A cart's push handle stands on two 30 mm square feet. This part holds one foot upright under the deck, and also lets the handle fold. Need: 400 a year.

Heights are from the foot's lower end, depths from its centre. The 2 mm deck lies 70 to 72 up. The skirt's inner face is 16 behind. The foot turns on a 6 mm grooved pin 92 up, across the cart. An M6 screw, 16 up, comes from the rear through the foot and has to pull it forward.

For packing, the screw comes out, the handle is lifted 73 and folds forward 90 degrees about the pin. While lifted it must not tip backwards. Once folded it must not slide: the foot's front wall, now underneath, has a 10 mm hole 16 ahead of the pin for this.

In use each foot takes 150 N, forward or back, 780 above the pin. Surfaces are powder-coated.

A push tips the foot over the web's upper edge: 150 × 795.5 / 60.5 = 1,970 N at the screw. A pull gives 150 × 872 / 92 = 1,420 N at the pin. The deck, welded round the web, backs its edge. It is 4 mm S235, laser-cut and bent.

The channel is 32 wide inside, 1 mm clear on each side of the foot. Its web lies 0.2 ahead of the foot, room for the coat, and the screw draws the foot against it. A hole of 8.2 seats an M6 weld nut.

The cheeks rise through the deck as lugs. Each carries 710 N on 6 x 4, or 30 MPa. The pin hole is drilled through both after bending, so that it lines up.

The web also runs up, 20 wide, to 76.5. That overlaps the lifted foot by 3.5 and stops it tipping back, yet lies 0.5 below the folded tube. A 6 mm tooth on top stands 3.5 higher and enters the foot's hole.

The part in FreeCAD (millimetres):

```python
"""Handle socket. A channel round the upright's foot; its cheeks rise through the deck as the pivot lugs.
z is the height above the ground, and the foot's lower end lies at z = 143; x = y = 0 is the foot's centre, and +y is forward."""

import math

import FreeCAD as App
import Part
from FreeCAD import Vector

SIDES = (-1, 1)  # left, right
WELD_NUT = {6: (8, 11, 5), 8: (10.5, 14, 6.5)}  # DIN 929: pilot, flats, height
PILOT_PLAY = 0.2
DECK_Z = 215
SKIN = 2
UNDER_DECK = DECK_Z - SKIN
PLATE = 4
POST = 30
WEB_PLAY, REAR_PLAY, CHEEK_PLAY = 0.2, 1, 1  # the coat takes up the first; the lock screw draws the foot against the web
FOOT_Z = 143
PIVOT_Z = 235
PIVOT_D = 6
LOCK_Z = 159
HEEL_STOP, HEEL_STOP_Z = 20, PIVOT_Z - POST / 2 - 0.5  # keeps the lifted handle from tipping back
TOOTH = 6
TOOTH_Z = PIVOT_Z - 12
SOCKET_WIDTH, SOCKET_DEPTH, SOCKET_WEB = POST + 2 * (CHEEK_PLAY + PLATE), POST + WEB_PLAY + REAR_PLAY, POST / 2 + WEB_PLAY


def bent_section(cheek, rear, back, z, thickness):
    """Section of bent sheet about its middle line; the inside radius is one thickness."""
    cx, cy = cheek - 1.5 * thickness, back - 1.5 * thickness  # centre of the right bend
    faces = []
    for r in (thickness, 2 * thickness):
        x, y, m = cx + r, cy + r, r * math.sqrt(0.5)
        faces.append(Part.Face(Part.Wire([
            Part.LineSegment(Vector(-x, rear, z), Vector(-x, cy, z)).toShape(),
            Part.Arc(Vector(-x, cy, z), Vector(-cx - m, cy + m, z), Vector(-cx, y, z)).toShape(),
            Part.LineSegment(Vector(-cx, y, z), Vector(cx, y, z)).toShape(),
            Part.Arc(Vector(cx, y, z), Vector(cx + m, cy + m, z), Vector(x, cy, z)).toShape(),
            Part.LineSegment(Vector(x, cy, z), Vector(x, rear, z)).toShape(),
            Part.LineSegment(Vector(x, rear, z), Vector(-x, rear, z)).toShape(),
        ])))
    inside, outside = faces
    return outside.cut(inside)


cheek, back = (SOCKET_WIDTH - PLATE) / 2, SOCKET_WEB + PLATE / 2
rear, lug_r = SOCKET_WEB - SOCKET_DEPTH, SOCKET_WEB
section = bent_section(cheek, rear, back, FOOT_Z, PLATE)
socket = section.Faces[0].extrude(Vector(0, 0, UNDER_DECK - PLATE - FOOT_Z))

relief = lug_r - 2 * PLATE
parts = []
for s in SIDES:
    x = s * cheek - PLATE / 2
    outline = Part.Wire([
        *Part.makePolygon([
            Vector(x, -lug_r, PIVOT_Z),
            Vector(x, rear, DECK_Z),
            Vector(x, rear, UNDER_DECK - PLATE),
            Vector(x, relief, UNDER_DECK - PLATE),
        ]).Edges,
        Part.Arc(
            Vector(x, relief, UNDER_DECK - PLATE),
            Vector(x, relief - PLATE / 2, UNDER_DECK - PLATE / 2),
            Vector(x, relief, UNDER_DECK),
        ).toShape(),
        *Part.makePolygon([
            Vector(x, relief, UNDER_DECK),
            Vector(x, lug_r, UNDER_DECK),
            Vector(x, lug_r, PIVOT_Z),
        ]).Edges,
        Part.Arc(Vector(x, lug_r, PIVOT_Z), Vector(x, 0, PIVOT_Z + lug_r), Vector(x, -lug_r, PIVOT_Z)).toShape(),
    ])
    parts.append(Part.Face(outline).extrude(Vector(PLATE, 0, 0)))

for width, top in ((HEEL_STOP, HEEL_STOP_Z), (TOOTH, TOOTH_Z)):
    parts.append(Part.makeBox(width, PLATE, top - FOOT_Z, Vector(-width / 2, SOCKET_WEB, FOOT_Z)))
socket = socket.multiFuse(parts).removeSplitter()

pivot_hole = Part.makeCylinder(PIVOT_D / 2, 2 * SOCKET_WIDTH, Vector(-SOCKET_WIDTH, 0, PIVOT_Z), Vector(1, 0, 0))
lock_hole = Part.makeCylinder((WELD_NUT[6][0] + PILOT_PLAY) / 2, 2 * back, Vector(0, 0, LOCK_Z), Vector(0, 1, 0))
socket = socket.cut(pivot_hole).cut(lock_hole)

result = socket.removeSplitter()
Part.show(result)
```
